- Back half of a toy robot's head; it carries cells and electronics.
- Datum: head's middle, y back, z up; meets the face at y 0.
- Face: spigots 3.6 × 1.2 at x ±8.5, z 20.8 and x ±9.9, z −17.9, spacing true to 0.15, bored for 2 × 8 screws.
- Three LR44 cells (11.6 × 5.4) in a row across, axis y 14.5, z 0, plus a 3.6 mm spring. Two end contacts 13.2 wide, 0.3 thick, with 0.5 mm dimples (one inside the spring), tags 3.4 wide.
- Door 24.6 × 26.4, seat at y 16. Captive screws 1.7 × 10 at z ±9.7, heads at y 20.4, with 3.5 mm washers that ride 4.4 mm.
- Board: rear face y −4, screws 1.7 × 6 at x 0, z ±4.5.
- Ears: 22.8 mm necks, axes x ±20, z −3.2, 3.5° down.
- Neck ball 8 mm at z −21.5, with a ring 3 × 1.5 behind it.
- Button 7 mm, flange 9, in the crown.
- 200,000 yearly.

Everything is fitted from the front or the back, so one ABS moulding with a straight pull can hold it all. Its wall is 1.6 mm.

The spigots' spacing can be 0.15 mm out. So one recess fits closely, 0.04 mm a side, one is a slot that points at it, and two are 0.25 mm clear.

The cell bay is 20.9 mm long: 16.2 for the cells, 3.6 for the spring and 1.1 for the contacts and one dimple; the other dimple lies inside the spring. It is half round, 0.25 mm clear of the cells. Grooves hold the contacts, and slits in the floor pass their tags. Plus and minus stand 0.3 mm proud beside it.

The board stands on two long bosses, cored from the bay side so that they don't sink. The door screws get 4 mm of thread below 3.9 mm wells, in which their washers ride.

The neck seat is 0.1 mm clear of the ball all round, so only the ring touches it and presses it forward.

The part in CadQuery (millimetres):

```python
"""Rear head shell."""

import math
import cadquery as cq

NECK_Z, HEAD_Z = 72.8, 94.3
LEFT, RIGHT = 1, -1
PLAY = 0.1
FIT = 0.04
LEAD_IN = 0.3
GATE_ROOM = 0.6  # over a gate's mark, which stands up to 0.5 proud
SCREW_CLEAR = 2.4
SCREW_WELL = 4.3
SMALL_PILOT = 1.35
BOSS_D, WELL_D, SPIGOT_D, SPIGOT = 4.4, 6.7, 3.6, 1.2
SPIGOT_ROOM = 0.25  # a side: one round fit locates two halves, a slot toward it clocks them, and other spigots stand clear
SQUEEZE = 0.24
NECK_RING = (3, 1.5)
HEAD_WALL = 1.6
HEAD_ROWS = [  # x, bottom, top, depth of the face and of the back, lean of the section
    (0, -26.3, 26.3, 25.2, 24.8, 0), (6, -26, 25.8, 24.7, 24.3, 0), (11, -24.9, 24.2, 23.2, 22.9, 0.5),
    (15, -23.1, 21.7, 21, 20.8, 1), (18, -20.7, 18.7, 18.6, 18.4, 2), (19.9, -18.6, 15.1, 16.5, 16.2, 3),
    (21.2, -16.2, 11, 13.8, 13.8, 3.5)]
BACK_FULL = 1.85  # the crown falls away behind
TEMPLE_X, TEMPLE_Z = 11.9, 10.2  # axis of the helmet's bulge above each ear
TEMPLE = [(0, -5), (5, -5), (9.7, -1.2, 2), (9.2, 13.4, 5), (4.5, 16.3, 3), (0, 16.5)]  # radius, y, corner
EAR_KEY_W = 2
EAR_X, EAR_Z, EAR_LEAN = 20, -3.2, 3.5
EAR_R = 15
EAR_NECK_R = 11.4
EAR_FLANGE_R = 12.6
HEAD_SCREWS = [(-8.5, 20.8), (8.5, 20.8), (-9.9, -17.9), (9.9, -17.9)]  # the first and the last locate the shells
HEAD_SCREW_Y = 2.6
CHIN_Z = -25.9  # a flat beside the neck, on which the gate is trimmed
NECK_BALL, NECK_STEM, NECK_SWING = 8, 4.6, 20
BUTTON_D, BUTTON_FLANGE_D, BUTTON_Z, BUTTON_STROKE = 7, 9, 24.2, 0.25
BUTTON_PLAY, BUTTON_OVERRUN = 0.3, 0.45  # above the flange, and beyond the stroke below it: room for a switch that sits high or low
BUTTON_FLANGE_T = 1
BUTTON_STEM = 4.2
FLANGE_Z = BUTTON_Z - BUTTON_PLAY - BUTTON_FLANGE_T
BAY_Y = 14.5
CELL_D = 11.6
CELL_H = 5.4
CONTACT_T = 0.3
CONTACT_W = 13.2
CONTACT_FOOT = 13
TAG_W = 3.4
DIMPLE_H = 0.5
SPRING_L = 3.6
BAY_L = 3 * CELL_H + SPRING_L + 2 * CONTACT_T + DIMPLE_H
SIGN_X, SIGN_Z, SIGN_L, SIGN_W = 6.2, 9, 3, 0.8  # plus and minus beside the bay
DOOR_W, DOOR_H, DOOR_SEAT_Y = 24.6, 26.4, 16
DOOR_ROUND = 0.8  # inside corners of the door and of its pocket: half a wall
DOOR_SCREW_Z = 9.7
DOOR_SCREW_Y = 20.4
DOOR_SCREW_L = 10
DOOR_THREAD = 4
DOOR_BOSS_Y = DOOR_SCREW_Y - DOOR_SCREW_L + DOOR_THREAD
KEEPER_WELL = 3.9
BOARD_T = 1
BOARD_Y = -5
BOARD_SCREWS, BOARD_BOSS_D, BOARD_PILOT_Y = [(0, 4.5), (0, -4.5)], 3.6, 2.5


def tan(degrees):
    return math.tan(math.radians(degrees))


def polar(radius, degrees):
    return radius * math.cos(math.radians(degrees)), radius * math.sin(math.radians(degrees))


def both(half):
    """A run of points with its mirror image."""
    return [(-p[0], *p[1:]) for p in half[::-1] if p[0]] + list(half)


def along_x(x=0, y=0, z=0):
    return cq.Plane((x, y, z), (0, 1, 0), (1, 0, 0))


def along_y(x=0, y=0, z=0):
    return cq.Plane((x, y, z), (1, 0, 0), (0, 1, 0))


def outline(corners):
    """A polygon; a third number rounds that corner."""
    points = [c[:2] for c in corners]
    sketch = cq.Sketch().polygon([*points, points[0]])
    for u, v, radius in (c for c in corners if len(c) > 2):
        sketch = sketch.reset().vertices(cq.selectors.NearestToPointSelector((u, v, 0))).fillet(radius)
    return sketch.reset()


def turned(profile, at=cq.Plane.named("XY")):
    """A profile of (radius, height) revolved about the plane's normal."""
    return (cq.Workplane(cq.Plane(at.origin, at.yDir, at.xDir))
            .placeSketch(outline(profile)).revolve(360, (0, 0, 0), (0, 1, 0)))


def pin(diameter, start, end, at, draft=1.0):
    """A round boss or core pin along the plane's normal, which narrows from start to end."""
    return turned([(0, start), (diameter / 2, start), (diameter / 2 - abs(end - start) * tan(draft), end), (0, end)], at)


def peg_hole(diameter, mouth, floor, at, draft=1.0, lead=LEAD_IN):
    """A hole of that diameter at its floor, with a chamfered mouth."""
    r, way, rise = diameter / 2, math.copysign(1, floor - mouth), tan(draft)
    top = r + abs(floor - mouth) * rise + lead * 0.7
    return turned([(0, mouth - way), (top, mouth - way), (top, mouth), (r + (abs(floor - mouth) - lead) * rise, mouth + way * lead), (r, floor), (0, floor)], at)


def peg_slot(width, depth, at, toward):
    """A slot of that width at its floor, with a chamfered mouth; it is drawn out toward a point."""
    way = at.toLocalCoords(toward)
    turn, wall = math.degrees(math.atan2(way.y, way.x)), width + 2 * depth * tan(1)
    mouth = wall + 2 * LEAD_IN * tan(35)
    slot = cq.Workplane(at).slot2D(2 * SPIGOT_ROOM + wall, wall, turn).extrude(depth, taper=1)
    lead = cq.Workplane(at).slot2D(2 * SPIGOT_ROOM + mouth, mouth, turn).extrude(LEAD_IN + 0.1, taper=35)
    return slot.union(lead)


def gland(ring):
    """The height to which an O-ring is squeezed."""
    return ring[1] * (1 - SQUEEZE)


def block(u0, u1, v0, v1, at, depth, draft):
    return (cq.Workplane(at).center((u0 + u1) / 2, (v0 + v1) / 2)
            .rect(abs(u1 - u0), abs(v1 - v0)).extrude(depth, taper=draft))


def rounded_block(width, height, radius, at, depth, draft):
    profile = cq.Sketch().rect(width, height).vertices().fillet(radius).reset()
    return cq.Workplane(at).placeSketch(profile).extrude(depth, taper=draft)


def ball(diameter, at):
    return cq.Workplane(cq.Plane(at, (0, 0, 1), (0, 1, 0))).sphere(diameter / 2)


def section(past, level, u0, u1, bulge, full0, full1, lean=0):
    """Half a rounded section from u0 to u1 (fullness 2: an ellipse, 5: nearly square), which leans in from a little past the parting."""
    half, high = (u1 - u0) / 2, bulge + past
    inward = min(tan(2) * high, half / 2)
    fine = []
    for k in range(201):
        c, s = polar(1, 180 * k / 200)
        fullness = full1 if c > 0 else full0
        rise = abs(s) ** (2 / fullness) if 0 < k < 200 else 0
        u = u0 + half + (half - inward * rise) * math.copysign(abs(c) ** (2 / fullness), c)
        fine.append(cq.Vector(level + tan(lean) * (u - EAR_Z), high * rise - past, u))
    run = [0]
    for a, b in zip(fine, fine[1:]):
        run.append(run[-1] + (b - a).Length)
    points = [fine[0]]
    for k in range(1, 12):
        s = run[-1] * k / 12
        i = max(j for j, length in enumerate(run) if length <= s)
        points.append(fine[i] + (fine[i + 1] - fine[i]) * ((s - run[i]) / (run[i + 1] - run[i])))
    points.append(fine[-1])
    ways = [cq.Vector(-tan(lean) * inward, way * high, -inward).normalized() * (run[-1] / 12) for way in (1, -1)]
    curve = cq.Edge.makeSpline(points, tangents=ways, parameters=list(range(13)), scale=False)
    return cq.Wire.assembleEdges([curve, cq.Edge.makeLine(fine[-1], fine[0])])


def even(rows, count):
    """Rows at even steps, on curves through the given ones that never overshoot them."""
    steps = [math.hypot(b[0] - a[0], max(abs(v - u) for u, v in zip(a[1:4], b[1:4]))) for a, b in zip(rows, rows[1:])]
    rates = [[(v - u) / h for u, v in zip(a, b)] for a, b, h in zip(rows, rows[1:], steps)]
    slopes = [rates[0], *([2 * p * q / (p + q) if p * q > 0 else 0 for p, q in zip(a, b)] for a, b in zip(rates, rates[1:])), rates[-1]]
    out = []
    for i in range(count):
        s, k = i * sum(steps) / (count - 1), 0
        while k < len(steps) - 1 and s > steps[k]:
            s, k = s - steps[k], k + 1
        t, h = s / steps[k], steps[k]
        out.append([(1 + 2 * t) * (1 - t) ** 2 * a + t * (1 - t) ** 2 * h * p + t * t * (3 - 2 * t) * b + t * t * (t - 1) * h * q
                    for a, b, p, q in zip(rows[k], rows[k + 1], slopes[k], slopes[k + 1])])
    return out


def inset(rows, wall):
    """The rows moved in by a wall's thickness."""
    out = []
    for k, row in enumerate(rows):
        a, b = rows[max(k - 1, 0)], rows[min(k + 1, len(rows) - 1)]
        signs = (-1, 1, 1)
        slopes = [sign * (b[i] - a[i]) / (b[0] - a[0]) for i, sign in enumerate(signs, 1)]
        shift = wall * sum(s / math.hypot(1, s) for s in slopes) / 3
        sizes = [row[i] - sign * (wall * math.hypot(1, s) - s * shift) for (i, sign), s in zip(enumerate(signs, 1), slopes)]
        out.append((row[0] + shift, *sizes, *row[4:]))
    return out


def head_skin(wall=0.0):
    """The back half of the head, a smooth body through its rows; with wall, the room inside it."""
    rows = [(x, low, high, back, 2, BACK_FULL, math.copysign(lean, x)) for x, low, high, _, back, lean in both(HEAD_ROWS)]
    rows = even(inset(rows, wall) if wall else rows, 19)
    return cq.Workplane(obj=cq.Solid.makeLoft([section(0.8 if wall else 0.4, *row) for row in rows]))


def temples(wall=0.0):
    profile = [(max(r - wall, 0), y - math.copysign(wall, y) * (1 if r < 8 else 0.4), *(c - wall for c in corner)) for r, y, *corner in TEMPLE]
    return [turned(profile, along_y(way * TEMPLE_X, 0, TEMPLE_Z)) for way in (1, -1)]


def ear_plane(way):
    """Origin on the head's side, normal along the ear's axis."""
    out, down = polar(1, EAR_LEAN)
    return cq.Plane((way * EAR_X, 0, EAR_Z), (way * down, 0, out), (way * out, 0, -down))


def ear_key(at, play, past):
    """The lug that keeps an ear from turning."""
    foot = cq.Plane(at.toWorldCoords((0, 0, -2.1 - past)), at.xDir, at.zDir)
    return block(EAR_NECK_R - 0.5, EAR_FLANGE_R - 0.2 + play, -EAR_KEY_W / 2 - play, EAR_KEY_W / 2 + play, foot, 2.4 + 2 * past, 0)


def head_openings():
    """For the two ears with their keys, the neck's stem and the button."""
    throat = NECK_STEM / 2 / polar(1, NECK_SWING)[0] + PLAY
    guide, stem, flange = BUTTON_D / 2 + 0.15, BUTTON_STEM / 2 + 0.25, BUTTON_FLANGE_D / 2 + 0.25
    return [*(pin(2 * EAR_NECK_R, -3, 6, ear_plane(way), 0).union(ear_key(ear_plane(way), PLAY, 0.5)) for way in (1, -1)),
            turned([(0, 0), (throat, 0), (throat + 8 * tan(NECK_SWING), -8), (0, -8)], cq.Plane.named("XY", (0, 0, NECK_Z - HEAD_Z))),
            turned([(0, FLANGE_Z - 2.5), (stem, FLANGE_Z - 2.5), (stem, FLANGE_Z), (flange, FLANGE_Z), (flange, BUTTON_Z),
                    (guide, BUTTON_Z + 0.04), (guide, 30), (0, 30)])]


def head_half():
    """The wall, the ear holes, the back of the neck socket and half of the button's guide."""
    socket = NECK_Z - HEAD_Z
    room = head_skin(HEAD_WALL)
    for temple in temples(HEAD_WALL):
        room = room.union(temple)
    for way in (1, -1):  # a flat cheek of even thickness under each ear
        room = room.cut(turned([(0, -1.2), (30, -2.2), (30, 9), (0, 9)], ear_plane(way)))
    room = room.cut(turned([(0, BUTTON_Z + 0.25), (12, BUTTON_Z - 0.2), (12, 30), (0, 30)]))
    shelf = FLANGE_Z - BUTTON_STROKE - BUTTON_OVERRUN  # takes a hard push off the switch
    grow = 16 * tan(0.6)
    room = room.cut(block(-7.5 - grow, 7.5 + grow, shelf - 1.1 - grow, shelf + grow, cq.Plane.named("XZ", (0, 15, 0)), 16, 0.6))
    # a slim tube carries the ring that presses the ball into the neck socket
    tube = pin(NECK_BALL + 0.5, 2, 25, along_y(0, 0, socket), -0.6).cut(pin(3.9, 0, 26, along_y(0, 0, socket), 0.7))
    room = room.cut(tube)

    half = head_skin()
    for temple in temples():
        half = half.union(temple)
    half = half.cut(cq.Workplane(origin=(0, -100, 0)).box(200, 200, 200))
    half = half.cut(cq.Workplane(origin=(0, 0, CHIN_Z - 100)).box(200, 200, 200))
    half = half.cut(room)
    for way in (1, -1):
        half = half.cut(turned([(0, 0), (EAR_NECK_R, 0), (EAR_R + PLAY, 0.1), (EAR_R + 1, 4), (0, 4)], ear_plane(way)))
    half = half.cut(ball(NECK_BALL + 2 * PLAY, (0, 0, socket)))
    for opening in head_openings():
        half = half.cut(opening)
    return half


def door_pocket(by, seat, draft, corner):
    """The door's outline, grown by so much, from a seat outward; corner rounds the seat's edge."""
    pocket = rounded_block(DOOR_W + 2 * by, DOOR_H + 2 * by, 7.5 + by, along_y(y=seat), 12, draft)
    return pocket.faces("<Y").edges().fillet(corner)


def door_notch(wall=0.0):
    """In the pocket's side: it lets the gate's mark on the door's skirt pass."""
    at = along_y(DOOR_W / 2 + GATE_ROOM - 1.5, DOOR_SEAT_Y + 0.3 - wall)
    return rounded_block(3 + 2 * wall, 4 + 2 * wall, DOOR_ROUND + wall, at, 12, -1)


def bay_ends(wall):
    half = BAY_L / 2 + wall
    return block(-half, half, -20, 20, along_y(y=BAY_Y - CELL_D / 2 - 0.45 - wall), 25, -0.6)


def trough(wall):
    """The cells' bay, for three LR44: half round, open to the back, with a groove for each edge of the two contacts."""
    radius, edge = CELL_D / 2 + 0.25 + wall, CONTACT_W / 2 + PLAY + wall
    profile = outline([(BAY_Y - radius, -radius, radius - 0.2), (30, -radius - 0.3), (30, radius + 0.3), (BAY_Y - radius, radius, radius - 0.2)])
    bay = cq.Workplane(along_x(-15)).placeSketch(profile).extrude(30)
    for way in (1, -1):
        bay = bay.union(block(way * (BAY_L / 2 - CONTACT_T - 0.05 - wall), way * 15, -edge, edge, along_y(y=CONTACT_FOOT - wall), 6, -0.6))
    return bay.intersect(bay_ends(wall))


def board_boss_core(x, z):
    """Hollows a board boss from the bay, behind its pilot."""
    return pin(1.7, BAY_Y, BOARD_PILOT_Y + 1.2, along_y(x, 0, z), 0.6)


def make_rear_shell():
    socket, pilot_end = along_y(0, 0, NECK_Z - HEAD_Z), DOOR_BOSS_Y - DOOR_THREAD - 0.7
    # screw wells, cell bay and door seat
    inner = trough(1.3).union(door_pocket(1.4, DOOR_SEAT_Y - 1.3, -1, DOOR_ROUND + 1.3)).union(door_notch(1.3))
    for x, z in HEAD_SCREWS:
        inner = inner.union(pin(WELL_D, 0, 20, along_y(x, 0, z), -0.7))
    for way in (1, -1):
        inner = inner.union(pin(BOSS_D - 0.2, pilot_end - 1, DOOR_SEAT_Y, along_y(0, 0, way * DOOR_SCREW_Z), -1))
        inner = inner.union(pin(KEEPER_WELL + 2.2, DOOR_BOSS_Y - 1.2, DOOR_SEAT_Y, along_y(0, 0, way * DOOR_SCREW_Z), -1))
    inner = inner.intersect(head_skin(HEAD_WALL / 2))

    rear = head_half().union(inner)
    for x, z in BOARD_SCREWS:  # the board stands on the bay, clear of the rim
        rear = rear.union(pin(BOARD_BOSS_D, BOARD_Y + BOARD_T, BAY_Y - 2.5, along_y(x, 0, z), -0.6))
        rear = rear.cut(peg_hole(SMALL_PILOT - 0.05, BOARD_Y + BOARD_T, BOARD_PILOT_Y, along_y(x, 0, z), 0.5))
        rear = rear.cut(board_boss_core(x, z))
    rear = rear.cut(door_pocket(PLAY, DOOR_SEAT_Y, -0.8, DOOR_ROUND)).cut(door_notch())
    rear = rear.cut(trough(0))
    for way in (1, -1):
        rear = rear.cut(block(way * (BAY_L / 2 - 1.1), way * (BAY_L / 2 - 0.02), -TAG_W / 2 - PLAY, TAG_W / 2 + PLAY, along_y(y=5), 5, 0))  # for a contact's tag
        rear = rear.cut(pin(KEEPER_WELL, DOOR_SEAT_Y + 1, DOOR_BOSS_Y, along_y(0, 0, way * DOOR_SCREW_Z)))
        rear = rear.cut(peg_hole(SMALL_PILOT - 0.05, DOOR_BOSS_Y, pilot_end, along_y(0, 0, way * DOOR_SCREW_Z), 0.6))
    # the signs for the cells' poles
    seat = along_y(y=DOOR_SEAT_Y)
    bars = cq.Workplane(seat).pushPoints([(LEFT * SIGN_X, -SIGN_Z), (RIGHT * SIGN_X, -SIGN_Z)]).rect(SIGN_L, SIGN_W).extrude(0.3)
    upright = cq.Workplane(seat).center(LEFT * SIGN_X, -SIGN_Z).rect(SIGN_W, SIGN_L).extrude(0.3)
    rear = rear.union(bars.union(upright))
    for well in screw_wells([along_y(x, 0, z) for x, z in HEAD_SCREWS], HEAD_SCREW_Y):
        rear = rear.cut(well)
    ring = pin(NECK_RING[0] + 2 * NECK_RING[1] - 0.1, 0, 6, socket, 0)
    return rear.cut(ring.intersect(ball(NECK_BALL + 2 * gland(NECK_RING), socket.origin)))


def screw_well(at, seat, room=FIT, toward=None):
    """The well for a screw's head, its clearance hole, and the recess on whose floor the other half's spigot bears: round, or a slot toward a point."""
    width = SPIGOT_D + 2 * room
    recess = peg_hole(width, 0, SPIGOT, at) if toward is None else peg_slot(width, SPIGOT, at, toward)
    return recess.union(turned(
        [(0, 0), (SCREW_CLEAR / 2, 0), (SCREW_CLEAR / 2, seat), (SCREW_WELL / 2, seat), (SCREW_WELL / 2 + 20 * tan(1), seat + 20), (0, seat + 20)], at))


def screw_wells(planes, seat):
    """The first recess locates the other half, the last is a slot that clocks it, and those between leave their spigots clear."""
    first, *between, last = planes
    return [screw_well(first, seat), *(screw_well(at, seat, SPIGOT_ROOM) for at in between), screw_well(last, seat, toward=first.origin)]


result = make_rear_shell()
```
